- Closes the motor end of a slide's base and ties the screw's bearing housing to it. 600 a year.
- Datum: centre of the base's underside, on its end face; y across, z up, x outward.
- Base: 140 wide, 36 high, M5 threads at (±33.5, 9) and (±61, 18). It lies on a machine bed at z = 0, which the plate must not touch.
- M6 square nuts, 10 wide, slide into the base's slots at y = ±48, up to z = 8.8, with the plate fitted.
- Bearing housing: 32 mm spigot, 3 long, on the shaft's axis at z = 26; M5 threads at (±28.5, 33).
- A 22 mm locknut turns on the shaft out to x = 12.
- Motor bracket outside: 32 mm spigot, 3 long; M5 screws at (±21, 11) and (±21, 41).
- Thrust 2,000 N either way, shared with the housing's feet. Table face at z = 52; fixtures on it may overhang the plate.

One 32 H7 bore right through centres the housing on one side and the motor bracket on the other, so both share one axis from a single cut. The thickness follows from what sits in that bore: the locknut reaches 12 mm and the bracket's spigot needs 3, so I take 16 mm.

The plate is milled from 6061-T6 flat bar and anodised with the bore masked. It hangs on the housing's spigot, so its lower edge can stay at 0.5 mm, clear of the bed. The top stops at 51, just under the level of the table face, so an overhanging fixture passes. Six M5 heads sink into 5.5 mm counterbores, which leaves 10.5 mm of plate beneath them. Two notches, 14 wide and up to z = 10.5, let the square nuts through. Their inside corners have a 4.5 mm radius for an ordinary cutter.

The part in CadQuery (millimetres):

```python
"""Drive plate."""

import cadquery as cq

CLEAR = {3: 3.4, 4: 4.5, 5: 5.5, 6: 6.6}
CBORE = {4: (7.5, 4.5), 5: (9.5, 5.5)}
LEAD_IN = 0.4
WIDTH = 140
PORTS = [(side * y, z) for side in (1, -1) for y, z in ((33.5, 9), (61, 18))]  # M5 screw ports
AXIS_Z = 26  # a motor over 50 square overhangs the bed, or the base stands on risers
RAIL_Y = 48
PLATE_T = 16
PLATE_LIFT = 0.5  # the drive plate hangs on its register, clear of the bed that the base is bolted to
DRIVE_OUTLINE = [(WIDTH / 2, PLATE_LIFT, 4), (WIDTH / 2, 51, 8)]  # y, z, corner radius
NOTCH_W, NOTCH_H, NOTCH_R = 14, 10.5, 4.5  # the mounting nuts slide through into the foot slots
REGISTER_D = 32  # H7: centres the plate on the fixed housing, and the motor bracket's spigot on the plate
BRACKET_HOLES = [(y, AXIS_Z + z) for y in (21, -21) for z in (15, -15)]  # M5 for a motor bracket
THRUST_SCREWS = [(side * 28.5, 7) for side in (1, -1)]  # M5, tie the fixed housing to the drive plate
DRIVE_SCREWS = PORTS + [(y, AXIS_Z + z) for y, z in THRUST_SCREWS]


def symmetric(half):
    return half + [(-y, z) for y, z in reversed(half)]


def end_plate(half, screws):
    """The base's underside is at z = 0, the plate's inner face at x = 0."""
    plate = (
        cq.Workplane("YZ")
        .polyline(symmetric([(y, z) for y, z, _ in half]))
        .close()
        .extrude(PLATE_T)
    )
    for _, z, radius in half:
        plate = plate.edges("|X").filter(lambda e: abs(e.Center().z - z) < 0.01).fillet(radius)

    notches = (
        cq.Workplane("YZ")
        .pushPoints([(RAIL_Y, 0), (-RAIL_Y, 0)])
        .rect(NOTCH_W, 2 * NOTCH_H)
        .extrude(PLATE_T)
        .edges("|X")
        .fillet(NOTCH_R)
    )
    return (
        plate.cut(notches)
        .copyWorkplane(cq.Workplane("YZ", origin=(PLATE_T, 0, 0)))
        .pushPoints(screws)
        .cboreHole(CLEAR[5], CBORE[5][0], CBORE[5][1])
    )


outer_face = cq.Workplane("YZ", origin=(PLATE_T, 0, 0))

result = (
    end_plate(DRIVE_OUTLINE, DRIVE_SCREWS)
    .copyWorkplane(outer_face)
    .pushPoints([(0, AXIS_Z)])
    .hole(REGISTER_D)
    .edges("%CIRCLE")
    .edges(cq.selectors.RadiusNthSelector(-1))
    .chamfer(LEAD_IN)
    .copyWorkplane(outer_face)
    .pushPoints(BRACKET_HOLES)
    .hole(5)
)
```
